A servo sits between the two rails of a robot's forearm, nearer to one than to the other. On the wide side, two spacers carry the rail.

- Gap from the servo's face to the rail: 7 mm. The rails must stay parallel.
- One M2 screw passes through the rail and each spacer into the servo.
- The screws stand 15 mm apart, each 2.5 mm in from the edge of the servo's plastic case, which is rounded by 1.5 mm.
- The elbow can load the joint with 2.0 N m, shared with the screws on the other side.
- Keep the weight down, as the arm lifts it. Two a year.

Length is what matters here: if the two differ, the rail tilts. Each is turned from 6 mm 6061 bar, faced to 7 mm and drilled 2.2 mm for the M2 screw.

The outside is 5 mm. That is the most that stays within the case's outline, though the wall over the rounded edge doesn't bear: the flat ends 1 mm from the screw's axis, which costs nearly a third of the end face. The wall is 1.4 mm thick, which is ample for the screw's pull. The servo sets the limit: the screw's thread is in the plastic case, and the spacer stands on the same plastic. So tighten the screw only until it is snug, not to the full torque of an M2 screw in metal, which could strip the thread. Aluminium keeps the pieces light and, unlike a plastic sleeve, doesn't creep and let the screw go slack. The case under it still can, so check the screws for slack after the first days of use.

The outer edges are chamfered by 0.2 mm, and so are the mouths of the bore.

CAD program (build123d, mm):

```python
"""Long spacer."""

from build123d import *

DOWN = (Align.CENTER, Align.CENTER, Align.MAX)
FLIP = Rot(180, 0, 0)
CLEAR = {2: 2.2, 2.5: 2.9, 3: 3.4}  # clearance holes
THREAD_PITCH = {2: 0.4, 2.5: 0.45, 3: 0.5}
TAP_ROOM, THREAD_EDGE, BORE_EDGE = 1.5, 0.1, 0.2  # drilled under a blind thread; chamfers of turned pieces' holes


def lead_ins(places, diameter, size=0.3):
    """Chamfers the mouths of holes in the part being built. Z of each place points out of its hole."""
    with Locations(places):
        Cone(diameter / 2 - 0.1, diameter / 2 + size, size + 0.1, align=DOWN, mode=Mode.SUBTRACT)


def mouths(bottom, top, at=(0, 0)):
    """Both ends of a hole along Z."""
    return [Pos(*at, bottom) * FLIP, Pos(*at, top)]


def turned(profile):
    """The half section of a round piece about Z, from (radius, z) corners."""
    with BuildSketch(Plane.XZ) as section:
        Polygon(*profile, align=None)
    return section.sketch


SERVO_FACE = {1: 17.5, -1: 20.5}
RAIL_X = 24.5  # inner faces of the rails
TUBE = 20
SERVO_PLATE_X = 17.5


def stepped(steps, edge=0.3):
    """The outline (radius, z) of a shaft from z = 0, from (diameter, z where it ends) steps. Ends are chamfered; a press seat rises by a short taper."""
    corners, z, before = [], 0, steps[0][0]
    for diameter, end in steps:
        corners += [(diameter / 2, z + (0.5 if 0 < diameter - before < 0.3 else 0)), (diameter / 2, end)]
        z, before = end, diameter
    (r0, _), (r1, _) = corners[0], corners[-1]
    return [(r0 - edge, 0), (r0, edge), *corners[1:-1], (r1, z - edge), (r1 - edge, z)]


def shaft(outline, bore=0, tapped=None):
    """A turned piece; tapped: (thread, depth) of a blind hole in its upper end."""
    top = outline[-1][1]
    with BuildPart() as piece:
        revolve(turned([(bore / 2, 0), *outline, (bore / 2, top)]), Axis.Z)
        if bore:
            lead_ins(mouths(0, top), bore, BORE_EDGE)
        if tapped:
            size, depth = tapped
            core, drilled = (size - THREAD_PITCH[size]) / 2, top - depth - TAP_ROOM
            revolve(turned([(0, top), (size / 2, top), (size / 2, top - depth), (core, top - depth), (core, drilled), (0, drilled - 0.6 * core)]), Axis.Z, mode=Mode.SUBTRACT)
            lead_ins(Pos(0, 0, top), size, THREAD_EDGE)
    return piece.part


SPACERS = {"long": (5, CLEAR[2], RAIL_X - SERVO_FACE[1]), "short": (5, CLEAR[2], RAIL_X - SERVO_FACE[-1]), "plate": (8, CLEAR[3], SERVO_PLATE_X - TUBE / 2)}


def spacer_outline(kind):
    outside, _, length = SPACERS[kind]
    return stepped([(outside, length)], 0.2)


kind = "long"

result = shaft(spacer_outline(kind), SPACERS[kind][1])
```
